This is the right-hand wall of a litter basket that slides out of a boat. The datum is the basket's aft bottom edge on its middle line: x out, y forward, z up.

- The basket is 1,000 mm long and 300 mm high. The wall's inner face is at x = 285; a rail's lip starts at x = 288.5.
- The floor sheet, 565 mm wide, rests at z = 2.
- Three glides on M6 screws: y = 24, 257 and 885, z = 286.8. The middle one carries up to 550 N.
- A 20 mm cross tube at y = 928, z = 275.
- An M16 plunger at y = 975, z = 282. Its 31 mm knob, inside, must be free for the hand.
- Wheel arms are joined outside at both bottom corners, from z = 6 to 30.
- Water must drain fast; cans 60 mm thick must stay in.
- Sea water; 60 a year.

I fold the wall from 2 mm aluminium 5052-H32, which resists sea water, welds well and keeps the basket light. Laser cutting makes slots and holes in one pass.

It is a channel with both lips turned inward, so the outer face at x = 287 stays clear of the rail. The bottom lip carries the floor. The top lip stiffens the edge from which the basket hangs, and narrows at the mouth to free the plunger's knob. At the middle glide, 550 N on a 6 mm screw in 2 mm sheet is 46 MPa in bearing.

The 28 slots are 215 x 23 mm, in four bays, and open almost half of the wall. A can cannot pass 23 mm. The posts between the bays are 28 mm wide, and a 22 mm belt divides the rows. The lowest slots start at z = 34, above the wheel arms' welds.

Tube and plunger holes have 0.3 mm of play.

The model, in CadQuery:

```python
"""Starboard side."""

import cadquery as cq

ROOF_Z = 340
GASKET_SET = 1.25
M6_CLEAR = 6.6
RAIL_Z = ROOF_Z - GASKET_SET
BASKET_Z = 29
BASKET_L = 1000
BASKET_HALF = 285
BASKET_H = 300
BASKET_T = 2
BASKET_LIP = 30
BAYS, POST, SLOT_H, SLOT_BAR, SLOT_BELT, SLOTS_LOW, SLOTS_HIGH, SLOT_Z = 4, 28, 23, 8, 22, 4, 3, 34
FLOOR_LIP = 24
GLIDES_Y = (24, 257, 885)
GLIDE_D = 38
TIE_Y = 928
TIE_Z = 275
TIE_D = 20
HOLE_PLAY = 0.3
LATCH_Y = 975
LATCH_Z = 282
LATCH_D = 16
LIP_CORNER, LIP_END = 12, (12, 55)  # the lip narrows round the latch's knob
RAIL_T = 3
RAIL_H = 45
GLIDE_Z = RAIL_Z - RAIL_H + RAIL_T + GLIDE_D / 2 + 0.05

x, t = BASKET_HALF + BASKET_T / 2, BASKET_T
inner, outer = x - t / 2, x + t / 2
bay = (BASKET_L - POST) / BAYS
rows = [SLOT_Z + SLOT_H / 2 + k * (SLOT_H + SLOT_BAR) + (k >= SLOTS_LOW) * (SLOT_BELT - SLOT_BAR) for k in range(SLOTS_LOW + SLOTS_HIGH)]
edge, end, start = x - BASKET_LIP, x - LIP_END[0], BASKET_L - LIP_END[1]

# folded sheet, inside bend radius t
side = (
    cq.Workplane("XZ")
    .moveTo(x - FLOOR_LIP, 0)
    .lineTo(outer - 2 * t, 0)
    .tangentArcPoint((outer, 2 * t), relative=False)
    .lineTo(outer, BASKET_H - 2 * t)
    .tangentArcPoint((outer - 2 * t, BASKET_H), relative=False)
    .lineTo(edge, BASKET_H)
    .lineTo(edge, BASKET_H - t)
    .lineTo(inner - t, BASKET_H - t)
    .tangentArcPoint((inner, BASKET_H - 2 * t), relative=False)
    .lineTo(inner, 2 * t)
    .tangentArcPoint((inner - t, t), relative=False)
    .lineTo(x - FLOOR_LIP, t)
    .close()
    .extrude(-BASKET_L)
)

# narrow end of the lip
notch = (
    cq.Workplane("XY", origin=(0, 0, BASKET_H))
    .polyline([(edge, start), (end, start + BASKET_LIP - LIP_END[0]), (end, BASKET_L), (edge, BASKET_L)])
    .close()
    .extrude(-t)
    .edges("|Z").edges(">X").edges("<Y")
    .fillet(LIP_CORNER)
)
side = side.cut(notch)
side = side.edges("|Z").edges("<X").fillet(LIP_CORNER)
side = side.edges("|Z").edges(">Y").edges(">Z").fillet(LIP_CORNER / 3)

# slots
slots = (
    cq.Workplane("YZ", origin=(x, 0, 0))
    .pushPoints([(POST / 2 + (k + 0.5) * bay, z) for k in range(BAYS) for z in rows])
    .rect(bay - POST, SLOT_H)
    .extrude(t, both=True)
    .edges("|X")
    .fillet(4)
)

# holes for the glides, the tie and the latch
holes = (
    cq.Workplane("YZ", origin=(x, 0, 0))
    .pushPoints([(y, GLIDE_Z - BASKET_Z) for y in GLIDES_Y])
    .circle(M6_CLEAR / 2)
    .pushPoints([(TIE_Y, TIE_Z)])
    .circle((TIE_D + HOLE_PLAY) / 2)
    .pushPoints([(LATCH_Y, LATCH_Z)])
    .circle((LATCH_D + HOLE_PLAY) / 2)
    .extrude(t, both=True)
)

result = side.cut(slots).cut(holes)
```
